A service hatch in the back of a robot's lower arm opens on motor plugs and an encoder. The joint under its lid must keep out washing water and metal dust to IP67, and survive repeated opening.

The datum is the hatch's centre.

- The lid is flat aluminium, 4.76 mm thick and 150 mm square, with 22 mm corners.
- The milled frame under it has an opening 114 mm square, with 20 mm corners.
- Twelve M5 screws stand at (±21, ±66), (±61, ±61) and (±66, ±21).
- Screwed down, lid and frame stand 0.85 mm apart.
- Grease may touch the joint from inside.

Nitrile rubber resists grease and springs back after each opening. A 1 mm sheet pressed to 0.85 is squeezed by 15%, enough to follow a milled face and a flat lid without bowing the lid between screws some 42 mm apart.

A cord in a groove would need another milling pass in the frame. A flat ring only needs the faces that are there, so it is die cut from sheet.

It uses the full frame, 18 mm wide along the sides. The screws pass through 5.5 mm holes, which leave about 6 mm of rubber on either side, so a sealing band runs unbroken inside the screws. The holes also hold the ring in place while the lid goes on.

The part in build123d (millimetres):

```python
"""Hatch gasket. The hatch's centre lies at (0, 205); the origin is on the arm's shoulder axis, and y runs up the arm."""

import math
from build123d import *

GASKET = 1
TOP = Plane((0, 0, 0), (1, 0, 0), (0, 0, 1))


def polar(radius, angle, at=(0, 0)):
    return at[0] + radius * math.cos(math.radians(angle)), at[1] + radius * math.sin(math.radians(angle))


def both(points):
    """The points and their mirror images."""
    return [(s * u, v) for u, v in points for s in (1, -1)]


def around(points, at):
    return [(at[0] + u, at[1] + v) for u, v in points]


def outline(circles, inset=0, height=0, side=TOP):
    """A taut band round circles (u, v, radius) that are listed anticlockwise."""
    rings = [(u, v, r - inset) for u, v, r in circles]
    normals = [math.degrees(math.atan2(b[1] - a[1], b[0] - a[0]) - math.acos((a[2] - b[2]) / math.dist(a[:2], b[:2])))
               for a, b in zip(rings, rings[1:] + rings[:1])]
    point = lambda ring, angle: side.from_local_coords((*polar(ring[2], angle, ring), height))
    edges = []
    for k, ring in enumerate(rings):
        start, end = normals[k - 1], normals[k]
        edges.append(Edge.make_three_point_arc(point(ring, start), point(ring, start + (end - start) % 360 / 2), point(ring, end)))
        edges.append(Edge.make_line(point(ring, end), point(rings[(k + 1) % len(rings)], end)))
    return Wire(edges)


def corners(width, height, radius, at=(0, 0)):
    """The corner circles of a rounded rectangle."""
    return [(at[0] + a * (width / 2 - radius), at[1] + b * (height / 2 - radius), radius) for a, b in ((1, 1), (-1, 1), (-1, -1), (1, -1))]


HATCH = (150, 150)
HATCH_AT = (0, 205)
HATCH_PLAN, HATCH_OPENING = corners(*HATCH, 22, HATCH_AT), corners(HATCH[0] - 36, HATCH[1] - 36, 20, HATCH_AT)
HATCH_SCREWS = around(both([(u, s * v) for u, v in ((21, 66), (61, 61), (66, 21)) for s in (1, -1)]), HATCH_AT)
circles = HATCH_PLAN
thickness = GASKET
holes = [(HATCH_SCREWS, 5.5)]
windows = [outline(HATCH_OPENING)]

with BuildPart() as part:
    with BuildSketch():
        add(Face(circles if isinstance(circles, Wire) else outline(circles)))
        for window in windows:
            add(Face(window), mode=Mode.SUBTRACT)
        for points, d in holes:
            with Locations(*points):
                Circle(d / 2, mode=Mode.SUBTRACT)
    extrude(amount=thickness, dir=(0, 0, 1))

result = part.part
```
